- Job: one of two parts that hold a solar panel to its hinge pin. The pin turns with the panel and must not creep out endways.
- Datum: the pin's axis, 2 mm above the panel's face.
- Pin: 1.96 mm in diameter, hardened steel.
- Panel: 1.6 mm circuit board. Here it ends in a tongue 11.5 mm wide that reaches 5.5 mm past the pin. It may be drilled.
- Room with the panel shut: 9 mm above the panel's face, and 6.5 mm from the pin towards the panel's far end.
- Load: when the panel swings open onto its stop, about 63 N on each part, pressing the pin towards the panel.
- Launch at 30 g, then vacuum, -20 to +60 °C.
- Eight a year.

A plain block does the job: 10.5 mm along the pin, 9 mm across and 7 mm high. It fits the 11.5 mm tongue and clears everything when the panel is shut.

The pin's hole is reamed to 2 mm, 2 mm above the foot. That leaves 1 mm of metal under the pin, which is enough because the 63 N presses it against the panel's board.

Two M2 threads run right through for screws from the panel's back. They stand on a diagonal, 2.6 mm to either side of the pin, so 0.6 mm of metal remains between thread and hole, and the block cannot twist on the panel. A third M2 thread comes down from the top onto the pin. Its set screw locks the pin, so it turns with the panel and stays put endways.

7075 gives the small threads more strength than a softer alloy. Outline and threads are milled from above, with 1.5 mm corners, and the pin's hole is drilled and reamed across in a jig.

CAD program (CadQuery, mm):

```python
"""Knuckle. The origin lies on its foot, 2 mm under the pin's axis; X runs along the pin and Z away from the panel."""

import cadquery as cq

PIN_D = 2
PIN_RISE = 2  # of the hinge pin over the panel's face
KNUCKLE_SIZE = (10.5, 9, 7)
KNUCKLE_ROUND = 1.5
KNUCKLE_SCREWS = [(-2.8, -2.6), (2.8, 2.6)]


def make_knuckle():
    return (
        cq.Workplane("XY")
        .box(*KNUCKLE_SIZE, centered=(True, True, False))
        .edges("|Z")
        .fillet(KNUCKLE_ROUND)
        .faces("<X")
        .workplane(origin=(0, 0, PIN_RISE))
        .hole(PIN_D)
        .faces(">Z")
        .workplane(origin=(0, 0, 0))
        .pushPoints(KNUCKLE_SCREWS)
        .hole(2)
        .faces(">Z")
        .workplane(origin=(0, 0, 0))
        .hole(2, KNUCKLE_SIZE[2] - PIN_RISE)
    )


result = make_knuckle()
```
